In the pad drive of a window cleaning robot, a brass worm turns this wheel, and the wheel turns a steel pinion that it shares an axis with. The pinion has 11 teeth of module 1, is 13.7 mm across the tips and 13.6 mm long, and its lower end face is the datum. It is of sintered steel, soaked with oil, and turns on a fixed 4 mm pin in its own 4.1 mm bore. The worm is single-start and right-hand, 7 mm in pitch diameter with module 0.8 and a lead angle of 6.6 degrees; its axis passes 21.2 mm to the side at a height of 10.5 mm. The first stage must reduce by 44. A larger gear meshes with the pinion up to 7 mm high, the case leaves a radius of 19 mm above that, and a stop lies at 14 mm. When a pad jams, the pinion passes on 0.49 N m, either way, in grease. Make 120,000 a year.

Acetal slides well on brass and can be moulded straight on to the pinion. The pinion goes into the mould dry and is soaked with oil after hobbing, since the hot plastic would drive oil out of its pores. The pinion's own teeth carry the torque, so there is no key or press fit to slip.

Forty-four teeth give the reduction. They are 5.4 mm wide, from 7.8 to 13.2 mm, which centres them on the worm at 10.5 mm and leaves 0.8 mm over the larger gear. The pitch radius is 17.7 mm, so a jam puts 0.49 / 0.0177 = 28 N on the teeth.

The teeth lean by 6.6 degrees to match the worm and won't draw from a plain cavity. I mould a blank and hob them, located on the pinion's bore so that they run true. They have no throat, so contact is nearly a point and wear must be tested.

A 2.4 mm web joins the rim to a hub with 1.5 mm of plastic over the pinion's tips. This avoids thick sections that would sink, except in the blank's rim, which is 4.0 mm thick until it is hobbed. Sample blanks must be cut open to look for voids where the teeth will be.

CAD program (CadQuery, mm):

```python
"""Idler gear. The worm wheel, moulded round the upper end of the pinion's teeth."""

from math import acos, asin, cos, degrees, pi, radians, sin, tan
import cadquery as cq

MODULE, BACKLASH = 0.8, 0.1  # worm and its wheel
SPUR_MODULE, SPUR_BACKLASH, SHIFT = 1, 0.1, 0.35  # backlash on each gear
PINION_TEETH = 11
WHEEL_TEETH = 44
WORM_D = 7
WORM_ANGLE = degrees(asin(MODULE / WORM_D))
WHEEL_MODULE = MODULE / cos(radians(WORM_ANGLE))
WORM_LEAD = pi * WHEEL_MODULE
WHEEL_LEAD = WHEEL_TEETH * WORM_LEAD / tan(radians(WORM_ANGLE))
IDLER_ANGLE = 47
WORM_Z = 45.5
GEAR_Z = 35
WHEEL_W = 5.4
PINION_L = 13.6
WHEEL_FOOT = WORM_Z - WHEEL_W / 2 - GEAR_Z


def turned(*section):
    """A body of revolution about z, from (radius, height) corners."""
    return cq.Workplane("XZ").polyline(section).close().revolve(360, (0, 0), (0, 1))


def teeth(count, module, backlash, shift=0.0, helix=0.0):
    """An involute gear's outline, 20 degrees, with a tooth on +x."""
    r, pressure = module * count / 2 / cos(radians(helix)), radians(20)
    base, tip, root = r * cos(pressure), r + module * (1 + shift), r - module * (1.25 - shift)
    start = max(base, root)
    middle = (start + tip) / 2

    def inv(a):
        return tan(a) - a

    def half(rho):
        return (pi / 2 + 2 * shift * tan(pressure)) / count - backlash / 2 / r + inv(pressure) - inv(acos(base / max(rho, base)))

    def at(rho, k, side):
        angle = 2 * pi * k / count + side * half(rho)
        return rho * cos(angle), rho * sin(angle)

    outline = cq.Workplane("XY").moveTo(*at(root, 0, -1))
    for k in range(count):
        if k > 0:
            outline = outline.lineTo(*at(root, k, -1))
        if start > root:
            outline = outline.lineTo(*at(start, k, -1))
        outline = (
            outline.threePointArc(at(middle, k, -1), at(tip, k, -1))
            .lineTo(*at(tip, k, 1))
            .threePointArc(at(middle, k, 1), at(start, k, 1))
        )
        if start > root:
            outline = outline.lineTo(*at(root, k, 1))
    return outline.close()


def pinion_outline():
    return teeth(PINION_TEETH, SPUR_MODULE, SPUR_BACKLASH, SHIFT)


twist, top = 180 * WHEEL_W / WHEEL_LEAD, WHEEL_FOOT + WHEEL_W
hub, rim = SPUR_MODULE * PINION_TEETH / 2 + 2.9, WHEEL_MODULE * WHEEL_TEETH / 2 - 3.2
outline = teeth(WHEEL_TEETH, MODULE, BACKLASH, helix=WORM_ANGLE).val()
sections = [
    outline.moved(cq.Location(cq.Vector(0, 0, z), cq.Vector(0, 0, 1), turn - IDLER_ANGLE))
    for z, turn in ((WHEEL_FOOT, -twist), (top, twist))
]
gear = cq.Workplane(obj=cq.Solid.makeLoft(sections, True))
for face, floor in ((WHEEL_FOOT, WHEEL_FOOT + 1.5), (top, top - 1.5)):
    gear = gear.cut(turned((hub, face), (hub + 0.2, floor), (rim - 0.2, floor), (rim, face)))
gear = gear.cut(pinion_outline().extrude(PINION_L))

result = gear
```
